A spraying drone carries each rotor at the end of a hollow arm, with the wires inside. Distances run outward from the arm's fold pin.

- The inner socket has its floor at 5 mm and its mouth at 28 mm. The outer socket has its mouth at 304 mm and its floor at 328 mm. Both will be bored to suit the arm and clamp round it.
- Rotor axis at 361 mm, lifting with up to 44 N. It may rise by 2.5 mm at most from the arm's bending.
- Each socket has an M3 screw against twist, 4.5 mm from its floor: from below at the inner end, from above at the outer.
- Two 3.5 mm wires and a 1.8 mm lead lie inside in a loose twist, 13.5 mm across.
- At most 90 g; wet surroundings; 1,200 a year.

Stiffness decides the section. With the sockets taken as rigid, a 20 x 1.5 mm aluminium tube lets the rotor rise by 2.0 mm at 44 N. A 1 mm wall would allow 2.8 mm, and a 16 x 1 mm tube 5.7 mm. A 2 mm wall would weigh 103 g; this one weighs 79 g.

Stress is low: 44 N x 333 mm ÷ 375 mm³ = 39 MPa at the inner socket's mouth. I still choose 7075-T6, because its high yield helps against dents and knocks at no cost in stiffness. Anodising protects it.

The 17 mm bore leaves the twisted wires free to move. Drawn tube needs only sawing to 323 mm, which reaches from one socket floor to the other. One 3.1 mm hole near each end, on opposite sides, takes the M3 screws. Both lie inside the sockets, beyond the most heavily bent section.

CAD program (FreeCAD, mm):

```python
"""Arm tube. A set screw at each end keys it against twist.

Z runs outward from the tube's inner end, which lies 5 mm from the fold pin; +X points down.
"""

import FreeCAD as App
import Part
from FreeCAD import Vector

MOTOR_R = 505
FOLD_R = 144
ARM_D, ARM_WALL, TUBE_START, TUBE_SHORT, KEY_IN, KEY_HOLE = 20, 1.5, 5, 33, 4.5, 3.1
ARM_L = MOTOR_R - TUBE_SHORT - FOLD_R - TUBE_START


def rod(d, start, way, length):
    """A round boss or bore from a point."""
    return Part.makeCylinder(d / 2, length, Vector(*start), Vector(*way))


def make_tube(d, wall, length):
    outer = Part.makeCylinder(d / 2, length)
    return outer.cut(Part.makeCylinder(d / 2 - wall, length))


tube = make_tube(ARM_D, ARM_WALL, ARM_L)
tube = tube.cut(rod(KEY_HOLE, (0, 0, KEY_IN), (1, 0, 0), ARM_D))
tube = tube.cut(rod(KEY_HOLE, (0, 0, ARM_L - KEY_IN), (-1, 0, 0), ARM_D))

result = tube
Part.show(result)
```
